The last gear of a small printer motor drives the customer's paper roller. Their side is tooled, so yours has 90 teeth, module 0.375, 20 degrees.

It is driven by a 40-tooth plastic gear whose axis is 24.375 mm from yours. That gear's teeth have full thickness, so the mesh's running clearance has to come from your teeth: between 0.05 and 0.1 mm, enough for 40 °C air without losing too much motion on reversing.

Heights are from the plate below. A fixed, greased steel pin of 2.63 mm carries the gear, with a 4.2 mm collar ending at 0.7 mm. The driving teeth span 0.9 to 5.9 mm. The pin is straight to 6.1 mm, and the printer's wall above keeps the gear on.

It delivers 0.17 N m at 29 rpm, and 0.32 N m can build up in a jam. Plan for 300,000 a year.

A jam torque of 0.32 N m at a 16.9 mm pitch radius is 19 N on a tooth. Over a 5 mm face that is about 30 MPa, so moulded acetal will do, and it runs directly on the greased pin.

The teeth are thinned by 0.07 mm, inside the range asked for. Their roots are round and 1.4 modules deep, so the driving gear's tips stay clear when both gears grow warm. The tip diameter is 34.5 mm.

Solid plastic 5 mm thick would sink and pull the rim out of round. So the gear is a rim about 2.5 mm thick under the teeth, a 1.4 mm web at mid-height and a 5.2 mm hub. The hub stands 0.2 mm proud at each end and is the only part that touches the collar, which puts the teeth level with the driving ones. The bore is 2.7 mm, for 0.07 mm of play.

The web's upper side also has a low 10.6 mm pad and three small moulding marks.

The model, in build123d:

```python
"""Output gear. The teeth stand on z = 0, which is 0.9 mm above the plate."""

import math
from build123d import *

LEAD_IN = 0.3
FILLET = 0.3  # inside corners of the mouldings
MODULE, PRESSURE_ANGLE = 0.375, 20
FLANK_DEPTH, ROOT_DEPTH = 1.0, 1.25  # modules
ACETAL_ROOT_DEPTH = 1.4  # modules, as deep as ISO 53 profile D: a full round that blends into the flanks and clears the warm tips
OUTPUT_BACKLASH = 0.07
PINION_TEETH, IDLER_TEETH, OUTPUT_TEETH = 14, 40, 90
GEAR_BORE, GEAR_HUB_D = 2.7, 5.2
GEAR_FACE, GEAR_WEB, GEAR_HUB_PROUD, RECESS_SLOPE = 5.0, 1.4, 0.2, 0.1  # heights, and the draft of recess and hub, on the radius
OUTPUT_RECESS_D = 27.8
OUTPUT_PAD_D, OUTPUT_PAD_H = 10.6, 0.3
MARK_CIRCLE_R, MARK_D, MARK_DEPTH, MARKS, MARK_ANGLE = 7.2, 1.0, 0.15, 3, 6  # moulding marks in the output gear's web
IDLER_ANGLE, OUTPUT_ANGLE = 68, 169.5  # from the shaft to the idler, from the idler to the output gear


def polar(radius, angle):
    return Vector(radius, 0).rotate(Axis.Z, angle)


def meshed(angle, teeth, driver_turn, driver_teeth):
    """The turn that sets a gear's gap against its driver's tooth; angle leads from the driver to the gear."""
    return (angle + 180 + 180 / teeth + (angle - driver_turn) * driver_teeth / teeth) % (360 / teeth)


PINION_TURN = 10
IDLER_TURN = meshed(IDLER_ANGLE, IDLER_TEETH, PINION_TURN, PINION_TEETH)
OUTPUT_TURN = meshed(OUTPUT_ANGLE, OUTPUT_TEETH, IDLER_TURN, IDLER_TEETH)


def turned(points):
    """A section of (radius, height) points, to revolve about Z."""
    with BuildSketch(Plane.XZ) as section:
        with BuildLine():
            Polyline(*points, close=True)
        make_face()
    return section.sketch


def circles(part, *radii):
    return [e for e in part.edges().filter_by(GeomType.CIRCLE) if any(abs(e.radius - r) < 0.001 for r in radii)]


def gear_outline(teeth, backlash, shift=0.0, root_depth=ROOT_DEPTH):
    """Involute spur teeth with round roots; one tooth points along +X."""
    alpha = math.radians(PRESSURE_ANGLE)
    pitch_r = MODULE * teeth / 2
    base_r = pitch_r * math.cos(alpha)
    tip_r, foot_r, root_r = (pitch_r + MODULE * (shift + k) for k in (1, -FLANK_DEPTH, -root_depth))
    thickness = MODULE * (math.pi / 2 + 2 * shift * math.tan(alpha)) - backlash

    def half_angle(r):
        roll = math.acos(min(base_r / r, 1))
        return math.degrees(thickness / (2 * pitch_r) + math.tan(alpha) - alpha - math.tan(roll) + roll)

    start_r, step = max(foot_r, base_r), 360 / teeth
    radii = (start_r, (start_r + tip_r) / 2, tip_r)
    with BuildSketch() as outline:
        with BuildLine():
            for a in (k * step for k in range(teeth)):
                for side in (-1, 1):
                    ThreePointArc(*(polar(r, a + side * half_angle(r)) for r in radii))
                    if foot_r < start_r:
                        Line(*(polar(r, a + side * half_angle(r)) for r in (foot_r, start_r)))
                ThreePointArc(*(polar(tip_r, a + side * half_angle(tip_r)) for side in (-1, 0, 1)))
                ThreePointArc(polar(foot_r, a + half_angle(foot_r)), polar(root_r, a + step / 2), polar(foot_r, a + step - half_angle(foot_r)))
        make_face()
    return outline.sketch


RECESS_DEPTH = (GEAR_FACE - GEAR_WEB) / 2


def webbed_gear(teeth, recess_d, backlash=0.0):
    """Toothed rim, a web in the middle, and a hub that runs on the pin."""
    rim, hub = recess_d / 2, GEAR_HUB_D / 2
    with BuildPart() as gear:
        extrude(gear_outline(teeth, backlash, root_depth=ACETAL_ROOT_DEPTH), amount=GEAR_FACE, dir=(0, 0, 1))
        for face, way in ((0, 1), (GEAR_FACE, -1)):
            floor, end = face + way * RECESS_DEPTH, face - way * GEAR_HUB_PROUD
            revolve(turned([(0, face), (rim, face), (rim - RECESS_SLOPE, floor), (0, floor)]), Axis.Z, mode=Mode.SUBTRACT)
            revolve(turned([(0, floor), (hub + RECESS_SLOPE, floor), (hub, end), (0, end)]), Axis.Z)
        fillet(circles(gear, rim - RECESS_SLOPE, hub + RECESS_SLOPE), FILLET)
        with Locations(Pos(Z=-GEAR_HUB_PROUD) * Rot(X=180)):
            CounterSinkHole(GEAR_BORE / 2, GEAR_BORE / 2 + LEAD_IN, counter_sink_angle=90)
    return gear.part


web_z = GEAR_FACE - RECESS_DEPTH
with BuildPart() as gear:
    add(webbed_gear(OUTPUT_TEETH, OUTPUT_RECESS_D, OUTPUT_BACKLASH))
    revolve(turned([(GEAR_HUB_D / 2, web_z), (OUTPUT_PAD_D / 2 + OUTPUT_PAD_H, web_z),
                    (OUTPUT_PAD_D / 2, web_z + OUTPUT_PAD_H), (GEAR_HUB_D / 2, web_z + OUTPUT_PAD_H)]), Axis.Z)
    with Locations((0, 0, web_z)), PolarLocations(MARK_CIRCLE_R, MARKS, MARK_ANGLE - OUTPUT_TURN):
        Hole(MARK_D / 2, MARK_DEPTH)

result = gear.part
```
